Under a drone's floor plate, screw heads up to 3 mm high need something softer to land first when the ground is uneven. We want one part used twice, the second turned half a turn about the datum: 800 a year.

The datum is the middle of the flight boards, x across, y aft. The floor is 52 mm wide here. A window 42 mm wide lets a driver reach the board screws, whose heads lie within 20.8 mm of the datum, both fore and aft and sideways. The window ends at y -21 in the middle and -26 at its sides; at the rear, at 23 and 33. Arm screws with 5.7 mm heads sit at (±18.8, -35.1) and (±14.4, 44.2); they must stay free for arm changes.

On flat ground the plate's underside is 5 mm up, and the pad should not touch.

Between 3 mm heads and 5 mm of ground clearance there is room for a 4 mm pad: it stands 1 mm proud of the heads and stays 1 mm off flat ground. Firm self-adhesive foam, die-cut, does this with no fasteners.

The pad is a U. Its cross bar lies between y 23 and 31. The inner edge stays beyond the board screws' heads at 20.8, and the outer edge stops about 1 mm short of the front arm screws' heads at 32.2.

Two legs, 4 mm wide, run along the 5 mm strips of floor beside the window, from x 21 to 25, and stop 3 mm from the middle. Turned round, the second pad leaves a 6 mm gap, and the window stays open to the driver.

The window's rear end slants, so there the bar spans its open corners and sticks mainly by the legs. I accept that in return for one cutting tool.

The model, in FreeCAD:

```python
"""Belly pad."""

import math

import FreeCAD as App
import Part
from FreeCAD import Vector

PAD_T = 4  # the pads stand 1 proud of the screw heads
STACK_WINDOW_X = 21  # the screws of all three stack patterns go in through the window
BELLY_X, BELLY_GAP, BELLY_BAR = 25, 3, (23, 31)  # two halves, one at each end of the stack window
BELLY_OUTLINE = [(0, BELLY_BAR[0]), (STACK_WINDOW_X, BELLY_BAR[0], 3), (STACK_WINDOW_X, BELLY_GAP, 1), (BELLY_X, BELLY_GAP, 1),
                 (BELLY_X, BELLY_BAR[1], 3), (0, BELLY_BAR[1])]


def outline(corners):
    """A face through corners (x, y, radius)."""
    points = [Vector(x, y, 0) for x, y, radius in corners]
    arcs = []
    for i, (x, y, radius) in enumerate(corners):
        point = points[i]
        before = (points[i - 1] - point).normalize()
        after = (points[(i + 1) % len(points)] - point).normalize()
        half_angle = before.getAngle(after) / 2
        setback = radius / math.tan(half_angle)
        middle = (before + after).normalize() * (radius / math.sin(half_angle) - radius)
        arcs.append((point + before * setback, point + middle, point + after * setback))
    edges = []
    for i, arc in enumerate(arcs):
        edges.append(Part.LineSegment(arcs[i - 1][2], arc[0]).toShape())
        edges.append(Part.Arc(*arc).toShape())
    return Part.Face(Part.Wire(edges))


def flipped(corners):
    """The same corners on the other side of the centre line x = 0."""
    return [(-c[0], *c[1:]) for c in corners]


def symmetric(half):
    """The whole outline from its right half; a plain point on the centre line is no corner."""
    half = [c for c in half if c[0] or len(c) == 3]
    return half + flipped([c for c in half if c[0]])[::-1]


pad = outline(symmetric(BELLY_OUTLINE)).extrude(Vector(0, 0, PAD_T))

result = pad
Part.show(result)
```
